A gripper hangs on a vertical shaft and is turned by hand. This part holds the shaft's bearings and the end stop. Datum: lower face and shaft axis.

- Two opposed taper roller bearings, 80 mm outside; their cups bear on shoulders at 30 and 65 mm height.
- Shaft seal, 80 × 8 mm, in the lower mouth.
- Flange on top: six M8 screws on a 128 mm circle and a 79.9 mm pilot, 4 mm deep.
- A 10 mm pin on the shaft travels at 56 mm radius and stands 6 mm into the part.
- It meets a dog, 18 × 12 mm, which swings between two 20 mm long cushions on an 8 × 30 mm dowel at 36 mm height, 55 mm from the axis.
- Load: 4.4 kN hanging, 2.3 kN at the stop.
- Ten a year.

Both bearings must share one axis, so this is a turned part. I make it from thick tube in 6061-T6, 148 mm across and 95 mm high, which saves weight on a part that is lifted every time.

A 35 mm long land, 70 mm in bore, is left between the bearing seats and forms both shoulders. The seats are 79.95 mm, a press fit for the cups; the lower one also takes the seal and the upper one the flange's pilot.

The pin runs in a groove 12 mm wide and 7.5 mm deep, with 1.5 mm beyond its end. The groove opens into a milled pocket, 58 × 14 mm and 46 mm deep, for dog and cushions. It leaves 8 mm of wall to the bearing seat and at least 7 mm outside. The dowel's hole at 36 mm height lies beside the land, where the wall is 5 mm thicker, so the drill does not break into the bore.

Six M8 threads, 22 mm deep, share 4.4 kN at 733 N each. Anodising protects the outside; the fits are masked.

The model, in build123d:

```python
"""Swivel housing."""

from functools import cache
from build123d import *

SWIVEL_D = 148
HOUSING_Z = 780
FLANGE_Z = 875
FLANGE_PCD = 128
BEARING_OD = 80
CUP_SEATS, SHOULDER_D = (810, 845), 70
STOP_R = 56
STOP_GROOVE = 12
STOP_DEEP = 7.5
DOG_Y = 55
DOG_Z = 36
DOG_W = 18
DOG_T = 12
DOG_PIN = 8
DOG_PIN_L = 30
CUSHION_L = 20
POCKET_L, POCKET_W, POCKET_R, POCKET_DEEP = DOG_W + 2 * CUSHION_L, DOG_T + 2, 5, 46
DOWEL_FIT = 0.02  # holes for dowels are reamed this much under size
HOUSING_THREAD = 22
RIGHT = (1, 0, 0)
BACK = (0, 1, 0)
UP = (0, 0, 1)
PITCH = {5: 0.8, 6: 1, 8: 1.25, 10: 1.5, 12: 1.75, 16: 2}


def at(x, y, z, up=UP, along=None):
    """A place whose z points up and whose x points along; lying on its side, it has its y upright."""
    return Plane((x, y, z), x_dir=along or (RIGHT if up[2] else (-up[1], up[0], 0)), z_dir=up).location


def outline(*corners):
    """A closed sketch through corners (x, y) or (x, y, radius)."""
    points = [c[:2] for c in corners]
    turn = sum(a[0] * b[1] - a[1] * b[0] for a, b in zip(points, points[1:] + points[:1]))
    with BuildSketch() as shape:
        Polygon(*(points if turn > 0 else points[::-1]), align=None)
        for x, y, *radius in corners:
            if radius:
                fillet(shape.vertices().sort_by_distance((x, y, 0))[0], radius[0])
    return shape.sketch


def turned(*corners):
    """A body of revolution about z through corners (radius, z)."""
    with BuildPart() as body:
        with BuildSketch(Plane.XZ):
            add(outline(*corners))
        revolve(axis=Axis.Z)
    return body.part


def tap_drill_depth(m, depth):
    return depth + 3 * PITCH[m]


def tapped(m, depth):
    """A blind tapped hole down from z = 0, with its tap drill and point."""
    core, deep = (m - PITCH[m]) / 2, tap_drill_depth(m, depth)
    return turned((0, 0), (m / 2, 0), (m / 2, -depth), (core, -depth), (core, -deep), (0, -deep - 0.6 * core))


def reamed(d, depth):
    """A blind reamed hole down from z = 0, with its drill and point."""
    core, deep = d / 2 - 0.15, depth + 0.5
    return turned((0, 0), (d / 2, 0), (d / 2, -depth), (core, -depth), (core, -deep), (0, -deep - 0.6 * core))


EDGE = 1
HOUSING_H = FLANGE_Z - HOUSING_Z
DOG_PIN_Y = SWIVEL_D / 2 - 2 - DOG_PIN_L
CUP_SEAT_D = BEARING_OD - 0.05


@cache
def make_swivel_housing():
    r, seat, low, high = SWIVEL_D / 2, CUP_SEAT_D / 2, CUP_SEATS[0] - HOUSING_Z, CUP_SEATS[1] - HOUSING_Z
    with BuildPart() as housing:
        add(turned((seat + EDGE, 0), (r - EDGE, 0), (r, EDGE), (r, HOUSING_H - EDGE), (r - EDGE, HOUSING_H), (seat + EDGE, HOUSING_H), (seat, HOUSING_H - EDGE),
                   (seat, high), (SHOULDER_D / 2, high), (SHOULDER_D / 2, low), (seat, low), (seat, EDGE)))
        with Locations((0, 0, HOUSING_H)), PolarLocations(FLANGE_PCD / 2, 6, 30):
            add(tapped(8, HOUSING_THREAD), mode=Mode.SUBTRACT)
        with BuildSketch():  # the stop pin's groove
            Circle(STOP_R + STOP_GROOVE / 2)
            Circle(STOP_R - STOP_GROOVE / 2, mode=Mode.SUBTRACT)
        extrude(amount=STOP_DEEP, mode=Mode.SUBTRACT)
        with BuildSketch(), Locations((0, DOG_Y)):  # the dog's pocket
            RectangleRounded(POCKET_L, POCKET_W, POCKET_R)
        extrude(amount=POCKET_DEEP, mode=Mode.SUBTRACT)
        with Locations(at(0, r, DOG_Z, BACK)):
            add(reamed(DOG_PIN - DOWEL_FIT, r - DOG_PIN_Y), mode=Mode.SUBTRACT)
    return housing.part


result = make_swivel_housing()
```
